Both images of a binocular must be made parallel after assembly, and that is done by shifting this carrier with its two prisms at least 0.4 mm in any direction across the axis, then fixing it for life. It stands on a flat seat in the barrel, the datum, which has a 22 mm light hole; the bore round it is 34 mm for the first 8 mm and 36.2 mm behind, and it goes in from behind. Three radial screws, 120 degrees apart with one on top, have flat tips and act 3.15 mm behind the seat. The prisms are 20 mm wide between flat sides, their 19 mm entrance face lies 4 mm behind the seat, and they end at 27 mm. It works in dry nitrogen; 40,000 a year.

Three screws that only push inwards would let the carrier lift off its seat. So the foot is a 45 degree cone: each tip's edge bears on the slope and presses the foot both sideways and down. The foot is 32.8 mm across in the 34 mm bore, which gives 0.6 mm of shift each way.

Screws alone could creep. A shallow bed under the foot, 0.15 mm deep between radii of 12.2 and 15.4 mm, holds slow epoxy that sets once the images agree.

I mould it in PBT with 30% glass, which is stiff and holds its size. Two cheeks, 1.6 mm thick and 21 mm high, take the prisms' flat sides with 0.08 mm for adhesive at the foot, a little more at the top because of the draft. The light passes a 19 mm hole between them. A small flat on the foot's rim takes the mould's gate, so its stub touches neither seat nor bore.

The model, in CadQuery:

```python
"""Prism cage. A conical foot for the collimation screws, and two cheeks that the prisms are bonded between."""

import cadquery as cq

MOULD_DRAFT = 0.6
PRISM = 19
PRISM_WIDE = 20
CAGE_R, CAGE_LAND, CAGE_FOOT, CHEEK, BOND_GAP = 16.4, 1, 4, (1.6, 13, 21), 0.08
CAGE_FLAT = CAGE_R - 0.6  # for the gate, whose vestige stays inside the round of the foot
CAGE_BED = (12.2, 15.4, 0.15)  # radii and depth of the bed of slow epoxy that fixes the foot where the screws have set it

inner, outer, deep = CAGE_BED
foot = (
    cq.Workplane("XZ")
    .polyline([(PRISM / 2 + 0.2, 0), (inner - deep, 0), (inner, deep), (outer, deep), (outer + deep, 0),
               (CAGE_R, 0), (CAGE_R, CAGE_LAND), (CAGE_R + CAGE_LAND - CAGE_FOOT, CAGE_FOOT), (PRISM / 2, CAGE_FOOT)])
    .close()
    .revolve(360, (0, 0, 0), (0, 1, 0))
)
beyond_flat = cq.Workplane("YZ", origin=(CAGE_FLAT, 0, 0)).rect(3 * CAGE_R, 3 * CAGE_R).extrude(CAGE_R)

cheek_x = (PRISM_WIDE + CHEEK[0]) / 2 + BOND_GAP
cheeks = (
    cq.Workplane("XY", origin=(0, 0, CAGE_FOOT))
    .pushPoints([(cheek_x, 0), (-cheek_x, 0)])
    .rect(*CHEEK[:2])
    .extrude(CHEEK[2], taper=MOULD_DRAFT)
)

result = foot.cut(beyond_flat).union(cheeks)
```
